- A lock nut must clamp the inner ring of a screw's rear bearing, but can't reach it. This part passes the clamping force on.
- Datum: the inner ring's rear face, 12 mm bore and 18.4 mm outside.
- Shaft: 12 mm, turning at 167 rpm. Its M12 × 1.25 thread begins 13 mm behind the datum.
- Around it stands a fixed retaining ring with a 19 mm bore, which ends 15.5 mm behind the datum. They must not touch.
- Lock nut: 19 mm across flats, 12 mm long. A pulley's face follows 30.5 mm behind the datum.
- Clamping force: about 3 kN.
- Indoors, 300 a year.

The lock nut is as wide over its flats as the retaining ring's bore, so it has to seat behind that ring. This sets the length. At 16 mm the nut stands 0.5 mm clear of the fixed ring and wholly on the thread, and ends at 28 mm, 2.5 before the pulley. Beyond 18.5 mm the nut would meet the pulley.

The outside is 18 mm: nearly the inner ring's full face, with 0.5 mm all round to the fixed bore. The bore is 12.1 mm, to slide over shaft and thread.

With 0.3 mm chamfers, each end face has 111 mm², so 3 kN press it with 27 MPa. That is easy for free-cutting steel, which turns quickly from 20 mm bar. The part is blackened against rust.

The part in CadQuery (millimetres):

```python
"""Collar. Either end may face the bearing. X values run forward along the screw; the datum, the inner ring's rear face, is at REAR_BEARING_X."""

import cadquery as cq

EDGE = 0.3  # chamfer at small holes and thin rings
BEARING_BORE = 12
BEARING_W = 10
BEARING_SHAFT_SHOULDER = 18
SHOULDER_X = 9  # front face of the screw's front bearing
SPACER_L = 21  # between the bearings; both spacers are ground as a pair, so that the bearings keep their preload
SPACER_PLAY = 0.1
REAR_BEARING_X = SHOULDER_X - 2 * BEARING_W - SPACER_L
LOCK_NUT_X = -48
COLLAR_L = REAR_BEARING_X - LOCK_NUT_X


def ring_section(bore, outside, length, edge=EDGE):
    """Half the section of a ring that stands on z = 0, with its edges broken."""
    section = (
        cq.Sketch()
        .push([((bore + outside) / 4, length / 2)])
        .rect((outside - bore) / 2, length)
        .reset()
    )
    if edge:
        section = section.vertices().chamfer(edge).reset()
    return section


COLLAR = (BEARING_BORE + SPACER_PLAY, BEARING_SHAFT_SHOULDER, COLLAR_L)

collar = (
    cq.Workplane("XZ")
    .placeSketch(ring_section(*COLLAR))
    .revolve(360, (0, 0, 0), (0, 1, 0))
)

result = collar
```
